The output half of a reducer's carrier, 1,500 a year, turns a robot link and takes 2,060 N m in a stop, 1,670 N m of tilt and 5.2 kN of thrust. From its disc-side face at 0, positive outward, it carries a 115 × 14 mm bearing ring at 0, a seal lip on 135 mm between 17 and 24, and the link's face at 31.5, with four M14 screws and two 10 mm dowels on radius 45, at 90 and 270 degrees and 36 degrees to either side; a second carrier half is joined to it 22 mm behind, through 24.5 mm disc holes at those six places that orbit by 1.25 mm. Two cranks at radius 36, at 0 and 180 degrees, bring 35 mm taper bearing cups ending at 12.75 and 50.1 mm gears between 17.5 and 25.5; a 27.9 mm pinion enters through the middle, grease leaves by this face, and a 3 mm lid closes the gears.

Torque and tilt pass through one body, so posts and flange are one steel casting. Cast pads save milling the posts from solid.

Six 21 mm posts reach 22 mm back. After the orbit they clear the disc holes by 0.5 mm. Four have M10 threads and two have dowel holes.

Two 52 mm pockets, 15 mm deep, hold the gears with 0.95 mm round them and leave 5.5 mm of wall outside them, or 4 mm beside the lid's seat. Under each, a 3.75 mm shoulder with a 30 mm bore backs the taper cup. The M14 threads fall between the pockets.

A waisted seat, 3.5 mm deep, sinks the lid 0.5 mm below the link. A gallery leads grease from the pockets to an M10 × 1 outlet at radius 24.

Bearing seat, seal track, cup seats and dowel holes are finished with the other half screwed on, because the cranks need both halves in line.

CAD program (CadQuery, mm):

```python
"""Output carrier."""

import math
import cadquery as cq

EDGE, LEAD = 1, 0.5  # chamfers on outer edges, and on seats and holes
FIT = 0.01  # a k5 seat over the bore of its bearing
SNUG = 0.02  # a hole under the dowel or spline that is pressed into it
RELIEF_W, RELIEF = 2, 0.4  # run-out groove at a ground shoulder
PITCH = {6: 1, 8: 1.25, 10: 1.5, 14: 2}  # ISO coarse threads
POINT = 140  # drill point
PLUG_D = 10
PLUG_PITCH = 1
CASE_FLANGE_T = 24
PILOT_H = 14
NOSE_H = 10
CASE_H = CASE_FLANGE_T + PILOT_H + NOSE_H
LAND_LOW = 1.5
LAND_W = 22
MAIN = (115, 145, 14)
TAPER = (15, 35, 11.75)
WASHER = (16.2, 33, 1)
OUTPUT_D, OUTPUT_PROUD = 135, 7
CARRIER_H = CASE_H + OUTPUT_PROUD - LAND_LOW - LAND_W
ABUTMENT_D = 125
ABUTMENT_H = 1
CENTRE_D = 30
CUP_SHOULDER_D = 30
POST_D, POST_R, POST_SPREAD = 21, 45, 36
SCREW_ANGLES = [side + way * POST_SPREAD for side in (90, 270) for way in (-1, 1)]
DOWEL_ANGLES = [90, 270]
CARRIER_SCREW = 10
POST_THREAD_DEPTH = 16
DOWEL_D = 10
DOWEL_DEPTH = 17
CUP_SEAT, DOWEL_SEAT = TAPER[1], DOWEL_D + FIT - SNUG
CAGE_RELIEF = 1.5  # a chamfer at each cup seat's inner mouth clears the orbit of the needle cage
OUTPUT_THREAD, OUTPUT_THREAD_DEPTH, OUTPUT_DOWEL_DEPTH = 14, 20, 12  # four M14 and two 10 H7 for the driven link
POCKET_D, POCKET_DEPTH = 52, 15
OUTLET_R = 24
OUTLET_THREAD_DEPTH = 12.5
GALLERY_D = 45
GALLERY_W = 5
CAP_R = 27.5
CAP_WAIST_R = 36
CAP_DEPTH = 3.5
MODULE = 1.5
PINION_TEETH = 16
PLANET_TEETH = 32
CRANK_R = MODULE * (PINION_TEETH + PLANET_TEETH) / 2
CUP_DEPTH = WASHER[2] + TAPER[2]


def polar(radius, angle):
    return radius * math.cos(math.radians(angle)), radius * math.sin(math.radians(angle))


def turned(*corners):
    """A round piece, from the corners (diameter, z) of half its section."""
    return cq.Workplane("XZ").polyline([(d / 2, z) for d, z in corners]).close().revolve(360, (0, 0), (0, 1))


def drill_depth(d, depth):
    return depth + 2 * PITCH[d]


def point_length(d):
    return d / 2 / math.tan(math.radians(POINT / 2))


def blind_thread(d, depth):
    """The room of a tapped hole under z = 0: countersink, thread, core hole and drill point."""
    core, drilled = d - PITCH[d], drill_depth(d, depth)
    return turned((0, 0), (d + 2 * LEAD, 0), (d, -LEAD), (d, -depth), (core, -depth), (core, -drilled), (0, -drilled - point_length(core)))


def blind_hole(d, depth):
    """The room of a drilled hole under z = 0, with its drill point."""
    return turned((0, 0), (d, 0), (d, -depth), (0, -depth - point_length(d)))


def blind_dowel_hole(d, depth):
    """The room of a reamed hole under z = 0, with its pilot hole and drill point."""
    pilot, drilled = DOWEL_D - 0.2, depth + 1
    return turned((0, 0), (d + 2 * LEAD, 0), (d, -LEAD), (d, -depth), (pilot, -depth), (pilot, -drilled), (0, -drilled - point_length(pilot)))


def cap_outline():
    """The waisted outline of the centre cap's seat."""
    waist = math.sqrt((CAP_R + CAP_WAIST_R) ** 2 - CRANK_R**2)
    x, y = polar(CAP_R, math.degrees(math.atan2(waist, -CRANK_R)))
    return (
        cq.Workplane("XY", origin=(0, 0, CARRIER_H))
        .moveTo(CRANK_R + x, y)
        .threePointArc((0, waist - CAP_WAIST_R), (-CRANK_R - x, y))
        .threePointArc((-CRANK_R - CAP_R, 0), (-CRANK_R - x, -y))
        .threePointArc((0, CAP_WAIST_R - waist), (CRANK_R + x, -y))
        .threePointArc((CRANK_R + CAP_R, 0), (CRANK_R + x, y))
        .close()
    )


seat, groove = MAIN[0] + FIT, MAIN[2] - RELIEF_W
cranks = [(CRANK_R, 0), (-CRANK_R, 0)]
bottom = cq.Workplane(cq.Plane(origin=(0, 0, 0), xDir=(1, 0, 0), normal=(0, 0, -1)))
top = cq.Workplane("XY", origin=(0, 0, CARRIER_H))

carrier = turned(
    (CENTRE_D, 0), (seat - 2 * LEAD, 0), (seat, LEAD), (seat, groove),
    (MAIN[0] - 2 * RELIEF, groove), (MAIN[0] - 2 * RELIEF, MAIN[2]), (ABUTMENT_D, MAIN[2]),
    (ABUTMENT_D, MAIN[2] + ABUTMENT_H), (OUTPUT_D, MAIN[2] + ABUTMENT_H),
    (OUTPUT_D, CARRIER_H - EDGE), (OUTPUT_D - 2 * EDGE, CARRIER_H), (CENTRE_D, CARRIER_H),
)
posts = (
    cq.Workplane("XY")
    .pushPoints([polar(POST_R, a) for a in SCREW_ANGLES + DOWEL_ANGLES])
    .circle(POST_D / 2)
    .extrude(-LAND_W)
)
carrier = (
    carrier.union(posts)
    .copyWorkplane(bottom)
    .pushPoints(cranks)
    .cboreHole(CUP_SHOULDER_D, CUP_SEAT, CUP_DEPTH)
    .pushPoints(cranks)
    .cskHole(CUP_SEAT, CUP_SEAT + 2 * CAGE_RELIEF, 90, CUP_DEPTH)
)

carrier = carrier.cut(top.pushPoints(cranks).circle(POCKET_D / 2).extrude(-POCKET_DEPTH))
carrier = carrier.cut(cap_outline().extrude(-CAP_DEPTH))
cap_edges = carrier.faces(">Z").val().innerWires()[0].Edges()
carrier = carrier.newObject(cap_edges).chamfer(LEAD)
carrier = carrier.cut(
    cq.Workplane("XY", origin=(0, 0, CARRIER_H - POCKET_DEPTH)).circle(GALLERY_D / 2).extrude(GALLERY_W)
)

carrier = (
    carrier.copyWorkplane(top)
    .pushPoints([(0, OUTLET_R)])
    .cskHole(PLUG_D, PLUG_D + 2 * LEAD, 90, OUTLET_THREAD_DEPTH)
    .cut(blind_hole(PLUG_D - PLUG_PITCH, POCKET_DEPTH).translate((0, OUTLET_R, CARRIER_H)))
)

for angles, above, below in (
    (SCREW_ANGLES, blind_thread(OUTPUT_THREAD, OUTPUT_THREAD_DEPTH), blind_thread(CARRIER_SCREW, POST_THREAD_DEPTH)),
    (DOWEL_ANGLES, blind_dowel_hole(DOWEL_D, OUTPUT_DOWEL_DEPTH), blind_dowel_hole(DOWEL_SEAT, DOWEL_DEPTH)),
):
    below = below.rotate((0, 0, 0), (1, 0, 0), 180)
    for a in angles:
        x, y = polar(POST_R, a)
        carrier = carrier.cut(above.translate((x, y, CARRIER_H))).cut(below.translate((x, y, -LAND_W)))

result = carrier
```
